This is the near side of a palletizing robot's lower arm, which joins the shoulder axis to the elbow axis 840 mm away. Measure x from the shoulder toward the elbow, y forward, and depth from the arm's middle plane. This side's inner face is at 85 mm. At the shoulder it rides on a sealed ball bearing, 196 mm outside and 13 wide, lying between 86 and 99 mm. The opposite side of the arm already locates it on the axis. At the elbow it holds a 60 mm shaft whose 100 mm cap has six M8 screws on a 76 mm circle. A front web runs from (55, 104) to (705, 55) and a rear web from x = 345 to 640 at y = -28. At full stretch this side carries 17 kN along its length. Fifty a year, indoors.

A flat side needs no pattern, so it is laser-cut from S355 and welded to the webs. A thickness of 15 mm covers the 13 mm bearing with 1 mm to spare on each face.

The outline has a radius of 128 mm at the shoulder, which leaves 30 mm of steel round the bearing, and 60 mm at the elbow. Four windows lie near the middle of the depth, where bending stress is low. The weakest section runs through the elbow's bore, where 60 mm of depth remains: 17,000 / (60 x 13.5) = 21 MPa, so stiffness governs.

The bearing's bore is 196.12 mm. That lets the outer ring float, since the other side locates the arm and a second tight seat would fight it. Round the elbow a 102 mm seat is faced 1.5 mm deep, so the cap sits square on rolled plate. These seats are machined after welding, when the plate no longer moves.

The model, in CadQuery:

```python
"""Arm bearing plate. The near side, which rides on the shoulder's ball bearing; z = 0 is its inner face."""

import math
import cadquery as cq

LOWER_ARM = 840
LEAD_IN = 1
SPOT = 1.5


def polar(r, angle, centre=(0, 0)):
    return (centre[0] + r * math.cos(math.radians(angle)), centre[1] + r * math.sin(math.radians(angle)))


def ring(circle, count, start=0):
    return [polar(circle / 2, start + 360 * k / count) for k in range(count)]


def tangent(a, ra, b, rb):
    """The direction from two circles' centres to their common tangent on the left of the way from a to b."""
    return math.degrees(math.atan2(b[1] - a[1], b[0] - a[0]) + math.acos((ra - rb) / math.dist(a, b)))


ARM_T = 15
ARM_HUB_R, ARM_TOP_R, ARM_REAR, ARM_BELLY = 128, 60, -68, (480, 105)
ARM_WINDOWS = [[(640, 27), (648, -3), (710, -5), (703, 22)], [(536, 40), (550, -3), (628, -5), (612, 34)],
               [(388, 55), (414, -5), (508, -6), (474, 50)], [(212, 78), (240, -3), (366, -4), (330, 66)]]
ARM_BEARING, ARM_BEARING_PLAY = (170, 196, 13), 0.12  # its outer ring floats, for the opposite side locates the arm
TAPER_30210 = dict(bore=50, od=90, t=21.75, b=20, c=17, roller=9.4, angle=16, apex=-128)
COLLAR_WALL = 5
ELBOW_BORE = TAPER_30210["bore"] + 2 * COLLAR_WALL
ELBOW_CAP, ELBOW_CAP_SCREWS = (100, 10), ring(76, 6)


def fillet_polyline(side, points, radius):
    """Draws on from the first of the points to the last, with the corners between them rounded."""
    points = [cq.Vector(*p) for p in points]
    for a, b, c in zip(points, points[1:], points[2:]):
        before, after = (b - a).normalized(), (c - b).normalized()
        length = radius * math.tan(before.getAngle(after) / 2)
        start, end = b - before * length, b + after * length
        side = side.lineTo(start.x, start.y).tangentArcPoint((end.x, end.y), relative=False)
    return side.lineTo(points[-1].x, points[-1].y)


def arm_side():
    top = (LOWER_ARM, 0)
    flare, front, rear = (230, ARM_REAR), tangent(ARM_BELLY, 0, top, ARM_TOP_R), tangent(top, ARM_TOP_R, (650, ARM_REAR), 0)
    hub_front, hub_rear = tangent((0, 0), ARM_HUB_R, (250, ARM_HUB_R - 5), 0), tangent(flare, 0, (0, 0), ARM_HUB_R)
    hub_start = polar(ARM_HUB_R, hub_front)
    top_end = polar(ARM_TOP_R, rear, top)

    side = cq.Workplane("XY").moveTo(*hub_start)
    side = fillet_polyline(side, [hub_start, (250, ARM_HUB_R - 5), ARM_BELLY, polar(ARM_TOP_R, front, top)], 2000)
    side = side.threePointArc(polar(ARM_TOP_R, rear + (front - rear) % 360 / 2, top), top_end)
    side = fillet_polyline(side, [top_end, (650, ARM_REAR), flare, polar(ARM_HUB_R, hub_rear)], 400)
    side = side.threePointArc(polar(ARM_HUB_R, hub_front + (hub_rear - hub_front) % 360 / 2), hub_start)
    side = side.close().extrude(ARM_T)

    for window in ARM_WINDOWS:
        side = side.cut(cq.Workplane("XY").polyline(window).close().extrude(ARM_T).edges("|Z").fillet(10))
    return side


bearing_bore = ARM_BEARING[1] + ARM_BEARING_PLAY

plate = (
    arm_side()
    .faces(">Z").workplane(origin=(0, 0, 0))
    .cskHole(bearing_bore, bearing_bore + 2 * LEAD_IN, 90)
    .faces(">Z").workplane(origin=(LOWER_ARM, 0, 0))
    .circle(ELBOW_CAP[0] / 2 + 1).cutBlind(-SPOT)
    .faces(">Z").workplane(offset=-SPOT, origin=(LOWER_ARM, 0, 0))
    .cskHole(ELBOW_BORE, ELBOW_BORE + 2 * LEAD_IN, 90)
    .pushPoints(ELBOW_CAP_SCREWS).hole(8)
)

result = plate
```
